On the side of a 460 V pump motor with a round 168 mm shell, this part houses the supply connection: nine leads, three connectors of 8 × 19 × 13 mm and three splices. From the centre of the shell's 18 mm lead hole, two M5 studs, 16 mm long, stand 21 mm to either side along the shaft, an M5 earth stud to be reached from inside stands 14 mm rearward and 15° higher, and the shell ends 41 mm rearward. The leads pass through a push-in rubber grommet for a 17 mm hole in the box; its groove, 8.5 mm wide, takes the box's floor and the shell's 1.8 mm wall together, and its flange in the box is 22 mm across. A 3 mm foam gasket on the shell must be squeezed to 2 mm, and a 1.5 mm one to 1 mm under a flat lid of 72 × 103 mm with M4 screws at 59 × 90 mm. Conduit of 3/4 in size enters a 3/4-14 NPSM thread from below, past the motor's foot, which reaches 79.5 mm from the shaft's axis. Rooms are damp and dusty; 3,000 a year.

A curved floor, screw posts and a conduit boss in one piece suit die casting at 3,000 a year. I use A380 with 3 mm walls and 1.5° of draft, painted. Inside, 63 × 93 mm at the mouth and 45 mm from floor pads to lid let the connectors lie side by side over the folded leads.

The floor follows the shell 2 mm away. Six stops bridge that gap and set the gasket's squeeze; two ring the studs, so the nuts clamp metal on metal instead of bending the floor. Stops 1 mm high do the same under the lid.

The conduit's boss stands nearly 7 mm out from the wall, giving nearly 10 mm of thread, about five turns. The wall alone would give fewer than two. Its axis is 109 mm from the shaft's, so the 34 mm boss clears the foot's edge by 12.5 mm.

At the lid screws, the rounded outer corners would leave about 0.5 mm of metal beside the thread. Tapered ears make it 4.5 mm at the rim.

The model, in CadQuery:

```python
"""Terminal box.

X runs along the shaft's axis, with 0 at the lead hole and the motor's rear toward -X.
Z points from the shaft out through the lead hole's centre, and Y points up on the motor.
"""

from math import cos, radians, sin, tan
import cadquery as cq

M4 = (4, 0.7)
NPSM_34 = (26.3, 1.814)
DIE_STOCK = 0.6
SHELL_D = 168
M5_HOLE = 5.5
BOX_SIZE = (69, 99)
BOX_CORNER = 10
BOX_OUT = 134
BOX_WALL = 3
BOX_DRAFT = 1.5
LID_SCREWS = (59, 90)
EAR_R = 6.5
LID_POST_R = 5.5
BOX_GAP = 2
LID_GAP = 1
LID_STOP_D = 6.5
LID_OUT = BOX_OUT + LID_GAP
BOX_FLOOR = SHELL_D / 2 + BOX_GAP + BOX_WALL + 1    # top of the pads on the floor
BOX_STUDS_X = (-21, 21)
STUD_HOLE = M5_HOLE
LEAD_HOLE = 17
STUD_RECESS = (7.5, 1.3)    # under the box, for each stud's flange and weld
EARTH_X, EARTH_ANGLE, EARTH_HOLE = -14, -15, 19    # the earth stud stands on the shell, in a hole of the box's floor
EARTH_Y = -BOX_FLOOR * sin(radians(EARTH_ANGLE))
SADDLE_STOPS = [*[(x, 0, 12) for x in BOX_STUDS_X], *[(x, angle, 5) for x in (-23, 23) for angle in (-27, 27)]]
CONDUIT_AT, CONDUIT_BOSS, CONDUIT_L = (0, 109), (34, 6), 10
LID_TAP = 7.2
BOX_HOLES = [(0, LEAD_HOLE), *[(x, STUD_HOLE) for x in BOX_STUDS_X]]
LID_POINTS = [(x, y) for x in (-LID_SCREWS[0] / 2, LID_SCREWS[0] / 2) for y in (-LID_SCREWS[1] / 2, LID_SCREWS[1] / 2)]


def cone(r0, r1, height, top, way=(0, 0, 1)):
    """A cone from radius r0 to r1, whose r1 end is centred on the point top."""
    way = cq.Vector(*way)
    return cq.Workplane(obj=cq.Solid.makeCone(r0, r1, height, cq.Vector(*top) - way * height, way))


def shaft(d):
    """A plain cylinder about X, longer than the box is wide."""
    return cq.Workplane("YZ", origin=(-BOX_SIZE[0], 0, 0)).circle(d / 2).extrude(2 * BOX_SIZE[0])


def blend(casting, shape, radius, low, high):
    """Adds shape to the casting, with a fillet round its root, which lies between the corners low and high."""
    return casting.union(shape).edges(cq.selectors.BoxSelector(low, high, boundingbox=True)).fillet(radius)


def tapped(thread, depth):
    """A tapped hole down -Z, with the drill's point; the core drill goes 1.5 pitches further."""
    d, pitch = thread
    core, drill_depth = round(d - pitch, 1), depth + 1.5 * pitch
    return (
        cq.Workplane("XZ")
        .polyline([
            (0, 0), (d / 2, 0), (d / 2, -depth), (core / 2, -depth),
            (core / 2, -drill_depth), (0, -drill_depth - 0.3 * core),
        ])
        .close()
        .revolve(360, (0, 0, 0), (0, 1, 0))
    )


CONDUIT_ORIGIN = (CONDUIT_AT[0], -BOX_SIZE[1] / 2 - CONDUIT_BOSS[1], CONDUIT_AT[1])
CONDUIT_PLANE = cq.Plane(origin=CONDUIT_ORIGIN, xDir=(1, 0, 0), normal=(0, -1, 0))


def box_casting():
    """Its floor is a saddle for the shell."""
    saddle, (w, h), top = SHELL_D + 2 * BOX_GAP, BOX_SIZE, LID_OUT + DIE_STOCK
    mouth = cq.Plane(origin=(0, 0, top), xDir=(1, 0, 0), normal=(0, 0, -1))
    depth, lean = 70, tan(radians(BOX_DRAFT))

    room = cq.Workplane(mouth).rect(w - 2 * BOX_WALL, h - 2 * BOX_WALL).extrude(depth, taper=BOX_DRAFT)
    for y in (-LID_SCREWS[1] / 2, LID_SCREWS[1] / 2):    # corner posts for the lid's screws
        post = cone(LID_POST_R + depth * lean, LID_POST_R, depth, (LID_SCREWS[0] / 2, y, top))
        room = room.cut(post).cut(post.rotate((0, 0, 0), (0, 0, 1), 180))
    room = room.edges().filter(lambda e: e.BoundingBox().zlen > 20).fillet(3)
    room = room.cut(shaft(saddle + 2 * BOX_WALL))
    room = room.edges().filter(lambda e: e.BoundingBox().zmax < BOX_FLOOR).fillet(1.2)
    for x, d in BOX_HOLES:    # pads for the grommet and the nuts
        room = room.cut(cone(d / 2 + 4.8, d / 2 + 3.6, 4, (x, 0, BOX_FLOOR)))

    box = (
        cq.Workplane(mouth)
        .rect(w, h)
        .extrude(depth, taper=BOX_DRAFT)
        .edges()
        .filter(lambda e: e.BoundingBox().zlen > depth / 2)
        .fillet(BOX_CORNER)
    )
    for x, y in LID_POINTS:
        box = box.union(cone(EAR_R - 4.5, EAR_R + 0.5, top - BOX_OUT + 14, (x, y, top)))
    boss_r, (cx, cz) = CONDUIT_BOSS[0] / 2, CONDUIT_AT
    box = blend(
        box,
        cone(boss_r + 0.3, boss_r, CONDUIT_L, CONDUIT_ORIGIN, (0, -1, 0)),
        1.2,
        (cx - boss_r - 1, -h / 2 - 1, cz - boss_r - 1),
        (cx + boss_r + 1, -h / 2 + 2, cz + boss_r + 1),
    )
    box = box.cut(shaft(saddle))
    for x, angle, d in SADDLE_STOPS:
        r = (SHELL_D + BOX_GAP) / 2
        y, z = -r * sin(radians(angle)), r * cos(radians(angle))
        box = blend(
            box,
            cone(d / 2 - 0.2, d / 2 + 0.2, 8, (x, y, z + 4)),
            0.4,
            (x - d / 2 - 1, y - d / 2 - 1, z - 2),
            (x + d / 2 + 1, y + d / 2 + 1, z + 4),
        )
    box = box.cut(shaft(SHELL_D))
    for x in BOX_STUDS_X:
        box = box.cut(cone(STUD_RECESS[0] / 2 + 0.3, STUD_RECESS[0] / 2, 2, (x, 0, SHELL_D / 2 + STUD_RECESS[1])))
    return box.cut(room)


box = box_casting().cut(
    cq.Workplane("XY", origin=(0, 0, BOX_OUT)).rect(2 * BOX_SIZE[0], 2 * BOX_SIZE[1]).extrude(10)
)
box = box.union(
    cq.Workplane("XY", origin=(0, 0, BOX_OUT)).pushPoints(LID_POINTS).circle(LID_STOP_D / 2).extrude(LID_GAP)
)
for x, y in LID_POINTS:
    box = box.cut(tapped(M4, LID_TAP).translate((x, y, LID_OUT)))
for x, y, d in [*[(x, 0, d) for x, d in BOX_HOLES], (EARTH_X, EARTH_Y, EARTH_HOLE)]:
    box = box.cut(cq.Workplane("XY", origin=(x, y, BOX_FLOOR)).circle(d / 2).extrude(-15))
box = box.cut(cq.Workplane(CONDUIT_PLANE).circle(NPSM_34[0] / 2).extrude(-(CONDUIT_L + 1)))

result = box
```
